Two upright plates guard the tilting camera in the nose of a 250 g quadcopter. Positions are (x, z) in mm: x from the craft's centre, nose toward -x, z up from the nose bumper's underside, with the decks level.

- Below: two tabs of the bottom plate, 4.2 long and 2 thick, centred at x = -36.5 and -29.7, upper face at z = 9.
- Above: the top plate, from z = 32.5 to 34, with its front edge at x = -32, notched back to x = -31.2 where each side plate passes. It has a slot 4.06 long and 1.6 wide, centred at x = -24.45, and is screwed down from above.
- Three cross bars on M2 screws at (-57.5, 17.3), (-37.5, 39) and (-44.3, 5).
- Camera pivot, an M2 screw, at (-39.5, 26). The lens sweeps a radius of 15.4 and must stay behind the plate's nose.
- A standoff behind begins at x = -21.4.
- A nose-first fall of 1 m brings 2.45 J to the pair, which must not rock.
- One part for both sides; 10,000 a year.

Rocking is the main risk, so I hold the plate at both its lower and its upper edge. Two slots sit on the bottom plate's tabs. They are 4.16 mm long for a push fit and 2.1 mm high, with the spare height below the tab. At the top, a shoulder at z = 32.55 stands 0.05 mm proud of the top plate's seat, so that plate's screws pinch it down. Behind the shoulder a 4.1 mm tab presses into the closed slot.

It is routed from 1.5 mm phenolic laminate. With through features only, the same piece fits left and right. The 1.2 mm reliefs clear the cutter's radius from the corners. Those at the bottom of the slots lie on the diagonal, which leaves about 1.5 mm of strip beneath them.

The outline runs out to a rounded nose at x = -61.3, about 6 mm ahead of the lens at its worst angle. A horn rises ahead of the top plate to carry the upper bar, and a chin drops to the lower one. Whether it survives the fall has to be tested.

The part in CadQuery (millimetres):

```python
"""Side plate. Drawn flat: its x and y are the craft's x and z. It sits on the bottom plate's tabs, and the top plate bears on its shoulder and holds its top tab.
The slots' lower reliefs lie on the diagonal, which spares the strip under them."""

import math

import cadquery as cq

SIDES = (-1, 1)
BOTTOM_T, ARM_T, PLATE_T = 2, 4, 1.5
BOTTOM_Z = 7
ARM_Z = BOTTOM_Z + BOTTOM_T
MIDDLE_Z = ARM_Z + ARM_T
DECK_Z = MIDDLE_Z + PLATE_T
REAR_STANDOFF_L = 18
TOP_Z = DECK_Z + REAR_STANDOFF_L
ROOF_Z = TOP_Z + PLATE_T
M2_CLEAR = 2.2
SLOT_PLAY, RELIEF_D = 0.05, 1.2  # half of a slot's spare height, all of which lies below the tab; reliefs clear the cutter's radius from square corners
TAB_GRIP, TAB_LEAD_IN = 0.04, 0.3  # a tab is a push fit between its slot's ends
TABS_X, TAB_L = (-36.5, -29.7), 4.2
HORN_REAR, TOP_TAB_FRONT, SIDE_REAR = -31.3, -26.5, -22.4
SHOULDER_Z = TOP_Z + 0.05  # the top plate's front screws pinch each side plate down on its tabs
SIDE_SCREWS = NOSE_AT, BROW_AT, CHIN_AT = (-57.5, 17.3), (-37.5, 39), (-44.3, 5)  # x, z
PIVOT_AT = (-39.5, 26)
SIDE_OUTLINE = [(-62.6, 17.6, 3), (-54.8, 23.5, 1.5), (-55, 30, 2), (-45, 36.3, 3), (-42.3, 36.8, 1.2), (-40, 41.4, 2.5), (-34, 42.4, 1.5), (-32.6, 40, 2),
                (-32.6, 35.6, 1.5), (HORN_REAR, ROOF_Z, 0.5), (HORN_REAR, SHOULDER_Z, 0), (TOP_TAB_FRONT, SHOULDER_Z, 0), (TOP_TAB_FRONT, ROOF_Z, TAB_LEAD_IN),
                (SIDE_REAR, ROOF_Z, TAB_LEAD_IN), (SIDE_REAR, 19, 6), (-26, 11, 6), (-25.5, 4, 1.5), (-33, 5.4, 12), (-40, 4.6, 3),
                (-44, 1, 2.8), (-48.4, 5, 2.6), (-46, 8, 1.5), (-43.4, 9, 1.5), (-44.4, 14.7, 2), (-49, 17.8, 4), (-52.3, 16.6, 4), (-57.6, 11.6, 3.2)]


def outline(corners):
    """A closed wire through corners (x, y, radius)."""
    points = [cq.Vector(x, y) for x, y, _ in corners]
    wire = cq.Workplane("XY")
    for i, (_, _, radius) in enumerate(corners):
        corner = points[i]
        back = (points[i - 1] - corner).normalized()
        ahead = (points[(i + 1) % len(points)] - corner).normalized()
        half = back.getAngle(ahead) / 2
        reach = radius / math.tan(half)
        start, end = corner + back * reach, corner + ahead * reach
        wire = wire.lineTo(start.x, start.y) if i else wire.moveTo(start.x, start.y)
        if radius:
            middle = corner + (back + ahead).normalized() * (radius / math.sin(half) - radius)
            wire = wire.threePointArc((middle.x, middle.y), (end.x, end.y))
    return wire.close()


length, height, r = TAB_L - TAB_GRIP, BOTTOM_T + 2 * SLOT_PLAY, RELIEF_D / 2
inset = 0.7 * r
shoulder_reliefs = [(HORN_REAR + r, SHOULDER_Z), (TOP_TAB_FRONT - r, SHOULDER_Z)]
slot_reliefs = [(x + s * (length / 2 - dx), ARM_Z + z) for x in TABS_X for s in SIDES for dx, z in ((r, 0), (inset, inset - height))]

result = (
    outline(SIDE_OUTLINE)
    .extrude(PLATE_T)
    .pushPoints([(x, ARM_Z - height / 2) for x in TABS_X])
    .rect(length, height)
    .cutBlind(PLATE_T)
    .pushPoints(shoulder_reliefs + slot_reliefs)
    .circle(r)
    .cutBlind(PLATE_T)
    .pushPoints([*SIDE_SCREWS, PIVOT_AT])
    .circle(M2_CLEAR / 2)
    .cutBlind(PLATE_T)
)
```
